Four M4 rods pull this plate down onto the rim of a capacitor, 76.9 mm across, and so hold it on its bracket. Use the capacitor's axis and the plate's underside as datum.

The rods stand on a 62 mm square, are earthed and pull 310 N each through 10.2 mm washers. Two live terminals stand 15.85 mm either side of the axis. Their faces are 6.5 mm up, and their insulating bosses are 14 mm across at the underside. Busbars lie on those faces and pass over the plate; they need 5.5 mm of clearance to earthed metal.

A vent in the capacitor opens upwards 15.5 mm from the axis, square to the terminal line; its gas must get out. On the opposite side a bracket tongue, 39 mm from the axis, must bear on the plate's edge.

Air reaches 85 °C. We need 3,000 a year.

Busbars pass just above this plate, so it cannot be metal: the rods would earth it. Phenolic laminate insulates and stays stiff at 85 °C. It is milled from sheet, and all the openings have round ends that a cutter leaves anyway.

At 5 mm thick it leaves the terminal faces 1.5 mm proud, so a flat bar seats on the terminal and not on the plate.

The outline is 78 mm square, which puts one edge at 39 mm against the tongue and covers the whole rim. The corners are cut by 4 mm.

The rod holes are 5 mm, 0.5 mm clear all round, with 5.5 mm of material to the edge. The terminal openings are 19 mm: 2.5 mm clear of the bosses, with a 12.7 mm bridge between them. A slot of 20 x 10 mm over the vent lets the gas straight out, and 4.5 mm of material remains between it and the openings.

The model, in OpenSCAD:

```openscad
// Top plate.

$fn = 96;

plate_w = 78;
plate_t = 5;
plate_clip = 4;
opening_d = 19;
rod_hole = 5;
slot_l = 20;
slot_w = 10;
slot_x = 15.5;
rod_span = 62;
post_pitch = 31.7;
rods = [for (p = [[-1, -1], [1, -1], [1, 1], [-1, 1]]) p * rod_span / 2];
posts = [[0, -post_pitch / 2], [0, post_pitch / 2]];  // plus, minus

// Square with clipped corners
module clipped_square(w, clip) {
    hull() {
        square([w, w - 2 * clip], center = true);
        square([w - 2 * clip, w], center = true);
    }
}

// Slot along x, l is the overall length
module slot(l, w) {
    hull()
        for (x = [-1, 1])
            translate([x * (l - w) / 2, 0])
                circle(d = w);
}

module plate() {
    linear_extrude(height = plate_t)
        difference() {
            clipped_square(plate_w, plate_clip);
            translate([slot_x, 0])  // leaves the vent free
                slot(slot_l, slot_w);
            for (p = posts)
                translate(p)
                    circle(d = opening_d);
            for (p = rods)
                translate(p)
                    circle(d = rod_hole);
        }
}

plate();
```
